Design the round plate that roofs the gear drum of a globe clock and carries the globe's rings. The datum is the plate's axis and underside.

- Four posts hold it from below at (±59.8, ±27.9), each with an M3 stud 4.2 mm long.
- A 4.99 mm tube turns in its centre, once a month.
- A gear stud with a 2.02 mm shank, 4 mm long, is pressed in from below at (21.3, 0). The shank's first 0.4 mm is a cone that narrows from 2.46 mm.
- A pointer with a 0.91 mm foot is held from below at (0, -54.8) by an M2.5 x 4 screw.
- A pedestal above is held by two M2.5 countersunk screws from below at (0, ±6.4). With its rings it weighs about 2 N.
- A 135.6 mm dial is glued on top and must lie flat.
- A glass dome of 150 mm bore is lowered over it; keep within 144 mm.
- The edge is in plain view.

Yearly number: 1,000.

The weight is small, so the fastenings set the thickness. In 4.76 mm brass sheet the 4.2 mm studs and the 4 mm shank both end below the top face, and the dial lies flat. It also gives the tube a bearing 4.76 mm long, in a 5.03 mm hole with 0.04 mm of play.

The blank is laser-cut, drilled and tapped, and the holes for the tube and the gear stud are reamed to hold their fits. A sharp mouth on the stud's 2 mm hole would catch the shank's cone and stop the stud about 0.4 mm short of its seat. So this hole has a 60° countersink from below, 2.5 mm across, which is 0.43 mm deep and takes the whole cone. The pedestal's screw heads sink into 5.7 mm countersinks, clear of the gears underneath.

The edge is milled in two rounded steps: 140 mm across for the lower 2 mm, then 137.8 mm, each with a 1 mm radius. This leaves a flat top 135.8 mm across, just enough for the dial. The outside clears the dome by 5 mm all round. Gilding finishes it.

CAD program (OpenSCAD, mm):

```openscad
// Top plate.

$fn = 96;

function pitch(gear) = gear[0] * gear[1] / 2;  // gear is [module, teeth]

function polar(r, angle, about = [0, 0]) = about + r * [cos(angle), sin(angle)];

function square(p) = [[p.x, p.y], [-p.x, p.y], [-p.x, -p.y], [p.x, -p.y]];

TIGHT = 0.03;
HEAVY = 4.76;
POSTS = square(polar(66, 25));
TOP_BEADS = [[70, 2], [68.9, HEAVY]];
BEAD_R = 1;
POINTER_R = 64.3;
POINTER_SCREW = 9.5;
PEDESTAL_SCREWS = [[0, 6.4], [0, -6.4]];
TUBE_D = 5;
CENTRE = [0, 0];
SEAT_D = 2;
DRIVE_PINION = [0.6, 12];
LAY_WHEEL = [0.6, 59];
LAY = [pitch(DRIVE_PINION) + pitch(LAY_WHEEL), 0];
TOP_HOLES = [[[CENTRE], TUBE_D + TIGHT], [POSTS, 3], [[[0, POINTER_SCREW - POINTER_R]], 2.5]];
EPS = 0.01;

// Disc with its top edge rounded
module bead(radius, height) {
    rotate_extrude($fn = 360)
        polygon(concat(
            [[0, 0], [radius, 0]],
            [for (a = [0:5:90]) polar(BEAD_R, a, [radius - BEAD_R, height - BEAD_R])],
            [[0, height]]
        ));
}

module hole(d) {
    translate([0, 0, -EPS])
        cylinder(d = d, h = HEAVY + 2 * EPS);
}

// Through hole, countersunk from the underside
module csk_hole(d, csk_d, csk_angle) {
    slope = tan(csk_angle / 2);
    hole(d);
    translate([0, 0, -EPS])
        cylinder(r1 = csk_d / 2 + EPS * slope, r2 = 0, h = csk_d / 2 / slope + EPS);
}

difference() {
    union() {
        for (b = TOP_BEADS)
            bead(b[0], b[1]);
    }

    for (holes = TOP_HOLES, p = holes[0])
        translate(p)
            hole(holes[1]);

    for (p = PEDESTAL_SCREWS)
        translate(p)
            csk_hole(2 * 1.35, 2 * 2.85, 90);

    translate(LAY)
        csk_hole(SEAT_D, 2.5, 60);  // takes the cone on the gear stud's shank
}
```
